A ladybug robot needs a face and two antennae that carry its light sensors. In mm, x forward from the robot's datum, y left, z up from the floor:

- It lies against the underside of the base, at z = 44. Two M3 castor screws at (77, ±14) clamp it there.
- Another screw's head, 5.7 across its washer, hangs below the base at (72, 0).
- The battery holder ends at x = 66, at the same height.
- Each sensor board has one M3 screw, at (116, ±48), and reaches 18 further, 38 degrees outward.
- A finger may press on the far end of a board with 3 N.
- Room: forward to x = 135, sideways to y = ±100.
- Dry rooms; 1,500 a year, without tooling.

Face and antennae are one piece of 3 mm laser-cut MDF, so the sensors need no brackets and the outline costs only cutting time.

The load decides the arms. They are 7.8 mm wide at the narrowest, and the end of the board lies about 50 mm from the root. Even with that whole lever on the narrowest width, 3 N gives about 3 x 50 / (7.8 x 3²/6) = 13 MPa, a little over half of what thin MDF bears in bending. Each arm widens at its tip to keep at least 2.8 mm of sheet round the 3.2 mm screw hole.

The rear edge stops at x = 66.5, 0.5 mm short of the battery holder. A notch 7 mm wide runs in from there round the screw head at x = 72, so the plate lies flat on the base.

CAD program (CadQuery, mm):

```python
"""Head plate. x and y are the robot's; z = 0 is the plate's underside, 41 mm above the floor."""

import cadquery as cq

SHEET = 3  # MDF
M3_HOLE = 3.2
NOSE_SCREW_X = 72
SENSOR_AT = (116, 48)
HEAD_EDGE = [(111, 0), (106, 11.5, -15), (100.5, 16, -30), (98.5, 27, 60), (111, 39.5), (119.5, 44), (112.5, 52, -5.4), (105, 44.5), (93.5, 35, -45),
             (90.5, 24.5, -18), (86, 23.5, 2.6), (78.5, 29, 40), (73.5, 26, -3.5), (73.5, 22), (71, 19.5, 2.5), (69.5, 19.5), (66.5, 16.5, -3), (66.5, 0)]
HEAD_NOTCH = 7  # its width, round the screw head at NOSE_SCREW_X
CASTOR_X = 77
CASTOR_SCREW_Y = 14
SIDES = (1, -1)


def outline(points):
    """A closed outline; a point with a third number is reached by an arc of that radius, which bulges left if it is positive."""
    sketch = cq.Workplane("XY").moveTo(*points[0][:2])
    for end in points[1:] + points[:1]:
        if len(end) == 3:
            sketch = sketch.radiusArc(end[:2], end[2])
        else:
            sketch = sketch.lineTo(*end)
    return sketch.close()


def both_sides(points):
    """The whole of an outline whose half, from centre line to centre line, is given."""
    back = [(a[0], -a[1], *b[2:]) for a, b in zip(points[-2::-1], points[:0:-1])]
    return [back[-1], *points[1:], *back[:-1]]


def pair(at):
    return [(at[0], side * at[1]) for side in SIDES]


plate = (
    outline(both_sides(HEAD_EDGE))
    .extrude(SHEET)
    .pushPoints(pair(SENSOR_AT) + pair((CASTOR_X, CASTOR_SCREW_Y)))
    .circle(M3_HOLE / 2)
    .cutBlind(SHEET)
    .pushPoints([(HEAD_EDGE[-1][0], 0)])
    .slot2D(2 * (NOSE_SCREW_X - HEAD_EDGE[-1][0]) + HEAD_NOTCH, HEAD_NOTCH)
    .cutBlind(SHEET)
)

result = plate
```
